A servo motor's rotor has two equal rows of ten magnets, one behind the other, with the second turned by 3 degrees. Design the iron core that carries one row and closes its magnetic circuit.

The shaft's seat is 22.035 h6, and the core gets 21.5 mm of its length. It can be heated to 250 C for assembly. Each core passes on half of the 7.17 N m peak torque.

The magnets are 21.1 mm long, and their curved backs have a radius of 19.75 mm about the shaft's axis. They are 3 mm thick in the middle and 2.4 mm at the edges, with 1.3 mm free between neighbours. They are glued on, and must find their places without a fixture for each one. A fixture also has to set the 3 degrees between the rows. Speed is 3000 rpm. 40,000 cores a year.

The core turns with its magnets, so the flux in it hardly changes and it need not be laminated. One solid piece, pressed from iron powder and sintered, replaces a stack of sheets. All its walls run along the press direction.

The outside is 39.5 mm across, to match the magnets' backs. Ten ribs, 1.2 mm wide and 0.6 mm high, part the magnets and leave 0.05 mm for glue on each side. They are much lower than the 2.4 mm magnet edges, so little flux leaks through them. The same ribs give the fixture its hold for the 3 degrees.

The bore is sized to 22 H6 and shrunk on. At the least grip of 0.009 mm, the pressure is about 20 MPa and the core holds 0.1 × 20 × 1417 mm² × 11 mm = 31 N m, against 3.6 needed. Chamfers of 0.5 mm at both ends lead it onto the shaft.

The model, in CadQuery:

```python
"""Rotor core. The yoke of one row: each magnet is bonded by its whole back between two ribs. Their flux is steady here, so it is solid."""

import cadquery as cq

LEAD_IN = 0.5
STACK_L = 43
POLES = 10
CORE_D = 39.5
CORE_BORE = 22
MAGNET_RIB_W = 1.2
MAGNET_RIB_H = 0.6
CORE_L = STACK_L / 2

ribs = (
    cq.Workplane("XY")
    .polarArray(CORE_D / 2, 180 / POLES, 360, POLES)
    .rect(2 * MAGNET_RIB_H, MAGNET_RIB_W)
    .extrude(CORE_L)
)

core = (
    cq.Workplane("XY")
    .circle(CORE_D / 2)
    .circle(CORE_BORE / 2)
    .extrude(CORE_L)
    .edges(cq.selectors.RadiusNthSelector(0))
    .chamfer(LEAD_IN)
    .union(ribs)
)

result = core
```
